- Clear window over a character display on a lab instrument's sloping console. It must keep spilled samples and cleaning ethanol off the display.
- Above it lies a keypad film, 0.3 thick, with a window of 33 × 82, corners of radius 1. The film's underside is the datum.
- Round it lies a circuit board, 1.6 thick, directly under the film. Its opening is 40.2 × 89.2 with corners of radius 4.6, centred on the window.
- Below it, the display's face is 1.9 under the datum.
- Load: a finger pressing or wiping.
- 2,000 a year, and cheap.

The pane has to seal against the film, so it is bonded to the film's underside all round the window. A lap of 3 gives the adhesive its width and makes the pane 39 × 88. That leaves 0.6 to the board's opening on every side, enough to place it by hand.

There is 1.9 between film and display. Sheet 1.5 thick leaves 0.4, so a hard press lets the pane touch the display's face, which then supports it.

Polycarbonate is clear and doesn't splinter under a blow. A flat outline with corners of radius 4 needs only a steel-rule die. The part has no holes or steps: the film above holds it.

The part in CadQuery (millimetres):

```python
"""Display pane. Bonded under the keypad film's window, it keeps spills out.

Z points up to the film; z = 0 is the pane's underside, and the film's underside (the datum) is at z = 1.5.
"""

import cadquery as cq

WINDOW = (33, 82)
PANE, PANE_LAP = 1.5, 3

result = (
    cq.Workplane("XY")
    .rect(WINDOW[0] + 2 * PANE_LAP, WINDOW[1] + 2 * PANE_LAP)
    .extrude(PANE)
    .edges("|Z")
    .fillet(1 + PANE_LAP)
)
```
